- Carries the power switch and the charging socket in the side wall of a robot vacuum.
- Drops from above into two upright grooves: at the foot 42.2 mm between their bottoms and 2.1 mm wide, at the top 0.6 mm more of each. They cover at least 1.5 mm of the panel's end on the inside, and on the outside 2.8 mm at the foot and 1.4 mm at the top. From the grooves' floor to the cover above is 27.5 mm. The cover comes down this far only with a rib 1.4 mm wide over the panel's middle; elsewhere it stays at least 2.5 mm higher.
- Switch: a bought rocker with a 15 x 10.5 mm flange, for a 13.5 x 8.5 mm cut-out. Its clips spring out behind a 2 mm wall.
- Socket: M8 thread, 10 mm round flange outside, nut 10 mm across flats inside.
- A user pushes the charging plug in with up to 30 N.
- Indoor use; 100,000 panels a year.

The switch's clips fix the thickness at 2 mm, and the grooves suit that. The panel is a flat ABS moulding of 42 x 27.4 mm, which leaves 0.1 mm under the cover, so it needs no screws.

I place the two openings side by side on one line, 14.5 mm above the lower edge. The switch's cut-out is 13.7 x 8.5 mm, centred 7 mm to one side of the middle. The socket's hole is 8.2 mm, 9 mm to the other side. That leaves a 5 mm web between them and 3.5 mm between the two flanges.

The plug's push bends the panel between its grooves, whose inside lips are 39 mm apart. At the socket, 30 N gives 230 N mm on a section of 19.2 x 2 mm, or 18 MPa, which ABS carries.

Both openings go straight through, so a plain two-plate mould is enough. The gate sits on the top edge over the switch, 7 mm from the middle, where its scar can't jam in a groove or strike the cover's rib.

The part in FreeCAD (millimetres):

```python
"""Switch panel."""

import FreeCAD as App
import Part
from FreeCAD import Vector

SHELL = 2
SEAM = 8  # underside of the cover's rib; like PANEL_SEAT and PANEL_MID, it counts down from the robot's top
PANEL_L = 42
PANEL_SEAT = 35.5
ROCKER_X, JACK_X, PANEL_MID = -7, 9, 21


def panel_blank():
    y0, y1 = SEAM + 0.1 - PANEL_MID, PANEL_SEAT - PANEL_MID
    blank = Part.makeBox(PANEL_L, y1 - y0, SHELL, Vector(-PANEL_L / 2, y0, 0))
    corners = [e for e in blank.Edges if abs(e.CenterOfMass.z - SHELL / 2) < 0.01]
    return blank.makeFillet(0.5, corners)


def make_switch_panel():
    """Carries the power switch (cut-out 13.7 x 8.5) and the M8 charging socket. y points down from the openings' line, z outward from the inner face"""
    rocker = Part.makeBox(13.7, 8.5, 4, Vector(ROCKER_X - 6.85, -4.25, -1))
    jack = Part.makeCylinder(8.2 / 2, 4, Vector(JACK_X, 0, -1))
    return panel_blank().cut([rocker, jack])


result = make_switch_panel()
Part.show(result)
```
